Design the front end of a toy robot's make-believe blaster, which closes the right forearm and shows three muzzles; nothing is fired from it. The forearm's halves clamp it in a round cuff with a 26.2 mm opening. Inside the cuff runs a groove 28.7 mm across and 1.55 mm high, whose lower face is the datum, and the cuff ends 2.2 mm below that. On one side a notch 3.2 mm wide goes up 3.6 mm from the datum, to set the muzzles' angle. Expect drops and a 90 N pull. White, 100,000 a year.

Clamping does the fastening here: a 28.4 mm flange, 1.5 mm thick, sits in the groove, and a 3 mm wide key in the notch stops the nose from turning. The 90 N pull spreads over 82 mm of rim, only 1.1 N per mm.

The body is a cup 26 mm across with walls of about 1.7 mm, in white ABS, moulded along its axis so that every face draws. Its front edge is well rounded, which helps in a drop.

Three muzzles of 6.4 mm stand on a 5 mm radius and reach 18.3 mm below the datum. They are cored from inside the cup with 3.4 mm holes and keep closed ends 1.6 mm thick. So they mould without sink marks and dirt stays out, and their rims are rounded 0.8 mm.

CAD program (FreeCAD, mm):

```python
"""Blaster nose. z = 0 is the face of the flange that rests in the cuff."""

import FreeCAD as App
import Part
from FreeCAD import Vector
from math import cos, radians, sin, tan

DRAFT = 1
NOSE_D = 26


def outline(points):
    """A polygon in the XZ plane; a third number gives a corner a radius of its own."""
    corners = []
    for i, (u, v, *own) in enumerate(points):
        p = Vector(u, 0, v)
        if not own:
            corners.append((p, None, p))
            continue
        size = own[0]
        last, following = points[i - 1], points[(i + 1) % len(points)]
        before = (Vector(last[0], 0, last[1]) - p).normalize()
        after = (Vector(following[0], 0, following[1]) - p).normalize()
        half = before.getAngle(after) / 2
        middle = p + (before + after).normalize() * (size / sin(half) - size)
        corners.append((p + before * (size / tan(half)), middle, p + after * (size / tan(half))))
    edges = []
    for (start, middle, end), following in zip(corners, corners[1:] + corners[:1]):
        if middle is not None:
            edges.append(Part.Arc(start, middle, end).toShape())
        edges.append(Part.LineSegment(end, following[0]).toShape())
    return Part.Face(Part.Wire(edges))


def rod(at, start, end, d, taper):
    """A round of diameter d at start, down to end; it narrows by taper degrees a side toward end."""
    length = start - end
    return Part.makeCone(d / 2, d / 2 - length * tan(radians(taper)), length, Vector(*at, start), Vector(0, 0, -1))


def block(x0, x1, y0, y1, z0, z1):
    return Part.makeBox(x1 - x0, y1 - y0, z1 - z0, Vector(x0, y0, z0))


def swung(point, degrees):
    a, (u, v) = radians(degrees), point
    return u * cos(a) - v * sin(a), u * sin(a) + v * cos(a)


r = NOSE_D / 2
profile = outline([(0, -13.3), (9.2, -13, 1.5), (r - 0.1, -6.5, 6), (r, 0), (r + 1.2, 0), (r + 1.2, 1.5), (r - 1.7, 1.5), (r - 1.8, -6, 4), (8.2, -11.4, 0.5), (0, -11.6)])
nose = profile.revolve(Vector(0, 0, 0), Vector(0, 0, 1), 360)
key = block(-r - 1.15, -r + 0.6, -1.5, 1.5, 1, 3.4)
muzzles = [rod(swung((5, 0), a), -12, -18.3, 6.4, DRAFT) for a in (-90, 30, 150)]  # three muzzles
nose = nose.multiFuse([key] + muzzles).removeSplitter()
nose = nose.Solids[0]
nose = nose.makeFillet(0.8, [e for e in nose.Edges if e.CenterOfMass.z < -18.2])
nose = nose.cut([rod(swung((5, 0), a), -11, -16.7, 3.4, DRAFT) for a in (-90, 30, 150)])

result = nose.removeSplitter()
Part.show(result)
```
